A harvesting robot carries a 600 x 400 mm Euro container, 235 mm high, which a worker lifts on and off by hand, often without looking. This piece locates the container and keeps it from sliding on slopes and bumps. Full, the container weighs 27 kg. The support is two flat strips that run across the container's long side, from 72 to 109 mm either side of its middle; each has M4 holes 90 mm from the middle and 160 mm to the front and rear of this piece's centre, which lies 7 mm ahead of the strips' own. Plant juice, rain and soil fall in and must be able to get out. Twenty a year.

Juice and rain point to 304 stainless, cut by laser and folded from one 1.5 mm sheet, with no coating for the container to scrape off. Four walls fold up 46 mm. Inside they leave 607 mm for the container's 600, and 407 mm for its 400, which is 7 mm of play each way. Another 22 mm between the front and rear walls would let a full container slide 29 mm and strike them on every bump.

A worker who sets it down blind needs a funnel, so above the walls the lips lean out by 15 mm over another 26 mm. Their ends are cut at a slant to follow each other round the corners.

The strips support only the middle, and about 190 mm of the container overhangs on each side. The long walls act as beams there: 0.45 N/mm x 191² / 2 = 8,200 N mm over two walls gives 8 MPa. The walls stop 3.5 mm short of the corners, which gives the folds relief and leaves slits of 2.8 mm that let water and fine soil out. Lumps and leaves stay in and clog them, so the floor also has a 20 mm drain hole near each corner, 185 mm to the front or rear of the centre and 285 mm to the side. Four 4.5 mm holes in the floor take the M4 screws.

The model, in CadQuery:

```python
"""Tray. Four walls fold up from the floor, and their lips flare out to lead the crate in."""

import math
import cadquery as cq

CLEAR = {2.5: 2.9, 3: 3.4, 4: 4.5, 5: 5.5, 6: 6.6, 8: 9, 10: 11}
TRAY_X = -236
TRAY = (410, 610, 46)
TRAY_T = 1.5
TRAY_SCREW_X = (-396, -76)
TRAY_SCREW_Y = 90
TRAY_DRAIN_D, TRAY_DRAIN_X, TRAY_DRAIN_Y = 20, 185, 285  # one near each corner, from the tray's centre

length, width, wall = TRAY
flare, lip, relief = 15, 26, 2 * TRAY_T + 0.5


def folded(reach, span):
    """The wall on the +X side, bent up from the floor, with its flared lip."""
    a, b = reach / 2, span / 2 - relief
    top = math.hypot(flare, lip)
    miter = TRAY_T * math.tan(math.atan2(flare, lip) / 2)
    end = (a + flare - TRAY_T * lip / top, wall + lip + TRAY_T * flare / top)
    near = cq.selectors.NearestToPointSelector

    sheet = (
        cq.Workplane("XZ", origin=(0, b, 0))
        .polyline([
            (a - 20, 0), (a, 0), (a, wall), (a + flare, wall + lip),
            end, (a - TRAY_T, wall + miter), (a - TRAY_T, TRAY_T), (a - 20, TRAY_T),
        ])
        .close()
        .extrude(2 * b)
        # inside of the bends
        .edges(near((a - TRAY_T, 0, TRAY_T)) + near((a, 0, wall)))
        .fillet(TRAY_T)
        # outside of the bends
        .edges(near((a, 0, 0)) + near((a - TRAY_T, 0, wall + miter)))
        .fillet(2 * TRAY_T)
    )

    slope = cq.Plane(origin=(a, 0, wall), xDir=(0, -1, 0), normal=(-lip, 0, flare))
    flared = (
        cq.Workplane(slope)
        .polyline([(-b, 2), (b, 2), (b + flare, top), (-b - flare, top)])
        .close()
        .extrude(TRAY_T)
        .edges(cq.selectors.ParallelDirSelector(slope.zDir))
        .edges(">Z")
        .fillet(3)
    )
    return sheet.union(flared)


tray = cq.Workplane("XY").box(
    length - 2 * relief, width - 2 * relief, TRAY_T, centered=(True, True, False)
)
for reach, span, turn in ((length, width, 0), (length, width, 180), (width, length, 90), (width, length, 270)):
    tray = tray.union(folded(reach, span).rotate((0, 0, 0), (0, 0, 1), turn))

tray = (
    tray
    .pushPoints([(x - TRAY_X, s * TRAY_SCREW_Y) for x in TRAY_SCREW_X for s in (-1, 1)])
    .circle(CLEAR[4] / 2)
    .cutThruAll()
    # for soil and leaves that would clog the corner slits
    .pushPoints([(i * TRAY_DRAIN_X, k * TRAY_DRAIN_Y) for i in (-1, 1) for k in (-1, 1)])
    .circle(TRAY_DRAIN_D / 2)
    .cutThruAll()
)

result = tray
```
